- Compound gear next to the motor in a toy car's gearbox: it takes the motor's speed down and passes the drive on.
- Heights are along its axis, from the outer face of the gearbox floor.
- It spins on a fixed 2 mm steel pin, between thrust faces at 3.0 and 10.6.
- Driven by an acetal pinion: 9 teeth, module 0.6, 20 degrees, shift +0.35, 12.3 mm away, teeth from 2.3 to 9.
- Drives an acetal wheel: 32 teeth, shift -0.35, 12.6 mm away, teeth from 6.7 to 9.7.
- A fixed boss 4.4 mm across stands on that wheel's axis, up to 6.2.
- About 2,640 rpm, either way; up to 10 mN m. Greased for life, and it should be quiet.
- 100,000 a year.

The centre distances settle the teeth. 2 × 12.3 / 0.6 = 41, less 9, leaves 32 for the wheel; 2 × 12.6 / 0.6 = 42, less 32, leaves 10 for the pinion. The shifts mirror the mates': -0.35 on the wheel, +0.35 on the pinion, where it also lessens the undercut of so few teeth.

Both mates are acetal, so this gear is PA6: unlike plastics wear each other less, and nylon is quieter. Wheel and pinion are injection moulded in one piece, so no joint carries the torque.

The wheel's teeth run from 3.5 to 6, below the next wheel, and its tips clear the fixed boss by more than 0.4 mm. The pinion runs from 6 to 10.1 and overlaps its mate at the far end. A recess thins the web to 1.6 mm, near the 1.4 mm left round the pinion's bore, so the moulding cools evenly. The bore is 2.1 mm, and the hub has 0.15 mm of end play on each side.

CAD program (CadQuery, mm):

```python
"""First gear."""

from math import acos, cos, degrees, radians, sin, tan
import cadquery as cq

WALL = 1.6
DRAFT = 1.0
PIN_D = 2
MODULE, SHIFT, BACKLASH, ROOT_FLARE = 0.6, 0.35, 0.1, 0.12  # contact ratios 1.37 to 1.44, and still over 1 with all play taken up
MOTOR_STAGE = (9, 32)
MIDDLE_STAGE = (10, 32)
FIRST_HUB = (3.15, 10.45)
GEAR_PLAY = 0.1
SLEEVE_R = 2.1
FIRST_WHEEL = (3.5, 6)
SECOND_WHEEL = (6.7, 9.7)
PRESSURE_ANGLE = 20


def polar(radius, angle):
    return radius * cos(radians(angle)), radius * sin(radians(angle))


def lean(height, angle=DRAFT):
    return abs(height) * tan(radians(angle))


def gear(teeth, z0, z1, shift):
    """Involute teeth of full height; one points along x. The wheels give all the backlash, and their roots flare."""
    pitch = MODULE * teeth / 2
    base, root = pitch * cos(radians(PRESSURE_ANGLE)), pitch + MODULE * (shift - 1.25)
    tip, (thinning, flare) = pitch + MODULE * (shift + 1), ((BACKLASH, ROOT_FLARE) if shift < 0 else (0, 0))

    def involute(r):
        return degrees(tan(acos(base / r)) - acos(base / r))

    at_pitch = 90 / teeth + degrees((MODULE * shift * tan(radians(PRESSURE_ANGLE)) - thinning / 2) / pitch)

    def half(r):
        return at_pitch + involute(pitch) - (involute(r) if r >= base else -degrees(flare / r))

    def point(r, side, turn):
        return polar(r, turn * 360 / teeth + side * half(r))

    flank = [base + (tip - base) * f for f in (0, 0.15, 0.4, 0.7, 1)]
    outline = cq.Workplane("XY", origin=(0, 0, z0)).moveTo(*point(root, -1, 0))
    for k in range(teeth):
        if k:
            outline = outline.lineTo(*point(root, -1, k))
        outline = (
            outline.lineTo(*point(base, -1, k))
            .spline([point(r, -1, k) for r in flank[1:]], includeCurrent=True)
            .lineTo(*point(tip, 1, k))
            .spline([point(r, 1, k) for r in flank[-2::-1]], includeCurrent=True)
            .lineTo(*point(root, 1, k))
        )
    return outline.close().extrude(z1 - z0)


bore = PIN_D + GEAR_PLAY
hub = (SLEEVE_R, *FIRST_HUB)
wheel = (MOTOR_STAGE[1], *FIRST_WHEEL)
pinion = (MIDDLE_STAGE[0], FIRST_WHEEL[1], SECOND_WHEEL[1] + 0.4)

body = (
    cq.Workplane("XZ")
    .polyline([
        (0, hub[1]),
        (hub[0] - lean(wheel[1] - hub[1]), hub[1]),
        (hub[0], wheel[1]),
        (hub[0] - lean(hub[2] - wheel[1]), hub[2]),
        (0, hub[2]),
    ])
    .close()
    .revolve(360, (0, 0), (0, 1))
)
body = body.union(gear(*wheel, -SHIFT)).union(gear(*pinion, SHIFT))

recess = (
    cq.Workplane("XY", origin=(0, 0, wheel[1]))
    .circle(MODULE * (wheel[0] / 2 - 4))
    .circle(hub[0])
    .extrude(wheel[2] - wheel[1] - WALL)
)
body = body.cut(recess).faces(">Z").workplane(origin=(0, 0, 0)).hole(bore)

result = body.faces("<Z or >Z").edges(cq.selectors.RadiusNthSelector(0)).chamfer(0.2)
```
